A delivery robot's battery slides in from the side on a drawer. This is the visible front of that drawer; it covers most of the opening and meets the bay when the drawer is home.

From the centre of the opening, seen from outside:
1. The chassis plates above and below leave 114 mm between them.
2. The bay's side walls are 2 mm sheet, 130 mm apart over their outer faces, and end flush with the opening.
3. The handle's two M6 legs pass at x = ±40, y = 21, through this part and the drawer behind it. They also hold the two together.
4. Staff tug or shove with up to 100 N.
5. Splashes and grit from the wheels. Black, 200 a year.

The front has to slip between the two chassis plates, yet land on the bay's side walls. So it is 111 mm high, 1.5 mm clear above and below, and 134 mm wide, which laps each wall's end above the cut corners and reaches 2 mm past it. A shove of 100 N then finds both walls behind it.

Flat 2 mm aluminium 5052 is enough, since the drawer's own end lies behind it and the handle clamps the two together. Two 6.6 mm holes pass the M6 legs; no other fixing is needed.

It is laser cut, tumbled to take off the burr, and anodised black against splashes. The two lower corners are cut off by 17 mm, which leaves small gaps there, and every corner is rounded to 3 mm.

CAD program (FreeCAD, mm):

```python
"""Battery door."""

import FreeCAD as App
import Part
from FreeCAD import Vector

BELLY_Z = 39
DECK_Z = 153
FRAME_H = DECK_Z - BELLY_Z
BAY_HALF_Y = 65
BAY_T = 2
HANDLE_HALF = 40
HANDLE_Z = 117
DOOR_CORNER = 17
CLEAR = {2: 2.4, 3: 3.4, 4: 4.5, 5: 5.5, 6: 6.6}
DOWN = Vector(0, 0, -1)


def drill(shape, places, d, depth):
    return shape.cut([Part.makeCylinder(d / 2, depth, Vector(*p), DOWN) for p in places])


x = (2 * BAY_HALF_Y + 4) / 2
y = (FRAME_H - 3) / 2
outline = Part.makePolygon([
    Vector(-x + DOOR_CORNER, -y, 0),
    Vector(x - DOOR_CORNER, -y, 0),
    Vector(x, -y + DOOR_CORNER, 0),
    Vector(x, y, 0),
    Vector(-x, y, 0),
    Vector(-x, -y + DOOR_CORNER, 0),
    Vector(-x + DOOR_CORNER, -y, 0),
])
door = Part.Face(outline).extrude(Vector(0, 0, BAY_T))
door = door.makeFillet(3, [e for e in door.Edges if e.BoundBox.ZLength > BAY_T / 2])
door = drill(door, [(s * HANDLE_HALF, HANDLE_Z - BELLY_Z - FRAME_H / 2, BAY_T) for s in (-1, 1)], CLEAR[6], BAY_T)

result = door
Part.show(result)
```
